- It joins a robot's forearm to the reducer that rolls the wrist, and closes that reducer's oil room at the back.
- Datum: the forearm's front face, with a 226 mm pilot bore 8 mm deep and sixteen M10 studs on a 270 mm circle. The studs also clamp the reducer.
- Reducer: 248 mm spigot, flange on the same sixteen holes. Two 6.6 mm holes, opposite each other on the same circle, lie midway between stud holes. Its gears reach 102 mm back from the flange face.
- The hollow input pinion runs in a 50 × 80 × 16 mm ball bearing, with a 50 × 68 × 8 mm seal behind it.
- The wrist is filled and tested before it meets the forearm, so the reducer must stay shut without the studs.
- A gauge pin, 6 mm, finds the joint's zero from here.
- Outside diameter: no more than 330 mm.
- Load: about 5.8 kN m of bending from the payload, at the datum.
- Quantity: 800 a year.

Everything here is round and on one axis: pilot, seal, bearing and reducer spigot. I turn it from 6061-T6, which keeps weight off the elbow and needs no foundry pattern.

It is a cup, 296 mm outside and 139 mm long from the forearm's face. The floor takes up the first 33 mm and holds seal and bearing; a circlip keeps the bearing against its shoulder. The remaining 106 mm take the reducer's 102 mm and leave 4 mm behind its gears.

The wall is 24 mm thick, so sixteen 11 mm holes pass lengthwise through it, with 5.5 mm of metal inside them and 7.5 mm outside. The studs clamp reducer and housing together over the full length.

Two M6 threads in the front face take screws that keep the reducer shut on the bench. Two oil ports and the blind zero hole, 9 mm deep, lie between the stud holes.

The model, in build123d:

```python
"""Wrist input housing."""

from collections import namedtuple
from functools import cache
from build123d import *

X = Vector(1, 0, 0)
Y = Vector(0, 1, 0)


def spot(point, out, across=None):
    """A place on a face: z points out of the metal, x along `across`."""
    return Location(Plane(point, across or (Y if abs(out.X) > 0.9 else X), out))


def under(place, depth):
    """The place on the other side of a wall of that depth."""
    return place * Pos(0, 0, -depth) * Rot(180, 0, 0)


def ring(place, circle, angles):
    """Places on a bolt circle; a count spaces them evenly, astride the x axis."""
    angles = [(k + 0.5) * 360 / angles for k in range(angles)] if isinstance(angles, int) else angles
    return [place * Rot(0, 0, a) * Pos(circle / 2, 0, 0) for a in angles]


STOCK = 3
LEAD_IN = 0.8
PITCH = {3: 0.5, 4: 0.7, 5: 0.8, 6: 1, 8: 1.25, 10: 1.5, 12: 1.75, 16: 2, 20: 2.5, 24: 3}
CLEAR = {3: 3.4, 4: 4.5, 5: 5.5, 6: 6.6, 8: 9, 10: 11, 12: 13.5, 16: 17.5, 20: 22, 24: 25}
BEARINGS = {"7204": (20, 47, 14), "3202": (15, 35, 15.9), "3206": (30, 62, 23.8), "3012": (60, 95, 26),
            "6008": (40, 68, 15), "6010": (50, 80, 16), "6213": (65, 120, 23), "61912": (60, 85, 13), "SL045012": (60, 95, 46)}
Circlip = namedtuple("Circlip", "d groove t slot lug back")  # DIN 471 on a shaft, DIN 472 in a bore
CIRCLIPS = {c.d: c for c in (Circlip(30, 28.6, 1.5, 1.6, 5, 3.5), Circlip(35, 37, 1.5, 1.6, 5.4, 3.4), Circlip(62, 65, 2, 2.15, 7.3, 5.5),
                             Circlip(80, 83.5, 2.5, 2.65, 8.5, 7), Circlip(120, 124, 4, 4.15, 11, 9.7))}
Reducer = namedtuple("Reducer", "name od case_circle case_count case_m spigot lip flange0 flange1 guide hub hub_circle hub_count hub_m hub_thread race seat plate disc hold gear pins pin_circle pin_d throw cranks module bore")
ROLL = Reducer("Roll", 290, 270, 16, 10, 248, 8, 27, 48, 66, 216, 188, 24, 12, 20, 190, 234, 44, 35, 24, 10, 60, 226, 6, 1.3, 63, 1.5, 55)
ARM_FRONT = 531
WRIST_D, A4_SEAT = 296, spot((718, 0, 0), -X)
HOUSING_OIL = [spot((s * 146, 0, 43), X * s) for s in (1, -1)]
CASE_KEEPERS = (0, 180)  # angles of the two screws that keep the reducer shut until the studs clamp it
ZERO_D = 6
ZERO_DEPTH = 9
ZERO_AT = dict(A4=640, A5=48, A6=194)
Drilled = namedtuple("Drilled", "at d depth tap pitch ream", defaults=(0, 0, False))
Milled = namedtuple("Milled", "at w h r depth rise fit", defaults=(0, STOCK + 2, False))


def tapped(places, m, length, pitch=0):
    pitch = pitch or PITCH[m]
    return [Drilled(p, m, length + 3 * pitch, length, pitch) for p in places]


def passing(places, m, wall):
    return [Drilled(p, CLEAR[m], wall + 1) for p in places]


def faced(place, d, rise=STOCK + 2):
    return Milled(place, d, d, d / 2, 0, rise)


def turned(profile):
    """A solid of revolution about z through the points (r, z); a third number rounds that corner."""
    with BuildPart() as solid:
        with BuildSketch(Plane.XZ) as half:
            Polygon(*[p[:2] for p in profile], align=None)
            for r, z, radius in [p for p in profile if len(p) > 2]:
                fillet(half.vertices().sort_by_distance((r, z, 0))[0], radius)
        revolve(axis=Axis.Z)
    return solid.part.solid()


def tube(d, z0, z1, bore=0):
    return turned([(bore / 2, z0), (d / 2, z0), (d / 2, z1), (bore / 2, z1)])


def stepped(start, outside, inside=(), edge=0.5):
    """The profile of a turned piece from steps (diameter, z where it ends), with each outer corner chamfered."""
    def side(steps):
        ends = [start, *(z for _, z in steps)]
        return [(d / 2, z) for (d, _), a, b in zip(steps, ends, ends[1:]) for z in (a, b)]
    points, out = [Vector(p) for p in side(outside) + side(inside or [(0, outside[-1][1])])[::-1]], []
    for a, b, c in zip(points[-1:] + points, points, points[1:] + points[:1]):
        broken = b.X > 0 and (b - a).cross(c - b).Z > 0
        out += [b + (p - b).normalized() * edge for p in (a, c)] if broken else [b]
    return [(round(p.X, 4), round(p.Y, 4)) for p in out]


def slab(w, h, r, z0, z1, taper=0):
    """A block with round corners from z0 to z1, which narrows on the way by `taper`."""
    with BuildPart() as block:
        with BuildSketch(Plane.XY.offset(z0)):
            SlotOverall(w, h) if h == 2 * r else RectangleRounded(w, h, r) if r else Rectangle(w, h)
        extrude(amount=z1 - z0, taper=taper)
    return block.part.solid()


@cache
def drill_shape(d, depth, tap, pitch):
    r = (d - pitch) / 2
    thread = [(d / 2, 0.5), (d / 2, -tap), (r, -tap)] if tap else [(r, 0.5)]
    return turned([(0, 0.5), *thread, (r, -depth), (0, -depth - 0.6 * r)])


def mill_shape(cut):
    if cut.w != 2 * cut.r:
        return slab(cut.w, cut.h, cut.r, -cut.depth, cut.rise)
    mouth = [(cut.r, -LEAD_IN), (cut.r + LEAD_IN + cut.rise, cut.rise)] if cut.fit else [(cut.r, cut.rise)]
    return turned([(0, -cut.depth), (cut.r, -cut.depth), *mouth, (0, cut.rise)])


def machine(features):
    """Takes milled faces and drilled holes out of the piece that is being built."""
    for cut in [f for f in features if isinstance(f, Milled)]:
        add(cut.at * mill_shape(cut), mode=Mode.SUBTRACT, clean=False)
    if holes := [f.at * drill_shape(*f[1:5]) for f in features if isinstance(f, Drilled)]:
        add(holes, mode=Mode.SUBTRACT, clean=False)


def case_face(seat, r):
    """The face that takes a reducer's case."""
    return under(seat, -r.flange1)


def oil_ports(places, wall, rise=8):
    return [*(faced(p, 28, rise) for p in places), *tapped(places, 16, wall, 1.5)]


def reamed(places, d, depth):
    return [Drilled(p, d, depth, ream=True) for p in places]


def zero_holes(*places):
    return reamed(places, ZERO_D, ZERO_DEPTH)


def clip_groove(d, z, side=1):
    """The groove (diameter, from, to) of a circlip that bears on a face at z."""
    return CIRCLIPS[d].groove, *sorted((z, z + side * CIRCLIPS[d].slot))


HOUSING_LENGTH, HOUSING_BEARING = case_face(A4_SEAT, ROLL).position.X - ARM_FRONT, 10
HOUSING_CLIP, HOUSING_FRONT = HOUSING_BEARING + BEARINGS["6010"][2], Pos(0, 0, HOUSING_LENGTH)
HOUSING = stepped(-6, [(225.9, 0), (WRIST_D, HOUSING_LENGTH)],
                  [(68, 2), (60, 6), (72, HOUSING_BEARING), (BEARINGS["6010"][1], 33), (ROLL.spigot, HOUSING_LENGTH)], LEAD_IN)
HOUSING_CUTS = [*passing(ring(HOUSING_FRONT, ROLL.case_circle, ROLL.case_count), ROLL.case_m, HOUSING_LENGTH), *tapped(ring(HOUSING_FRONT, ROLL.case_circle, CASE_KEEPERS), 6, 16),
                *oil_ports(HOUSING_OIL, 28), *zero_holes(spot((0, WRIST_D / 2, ZERO_AT["A4"] - ARM_FRONT), Y))]

with BuildPart() as housing:
    add(turned(HOUSING))
    add(tube(*clip_groove(80, HOUSING_CLIP)), mode=Mode.SUBTRACT)
    machine(HOUSING_CUTS)

result = housing.part
```
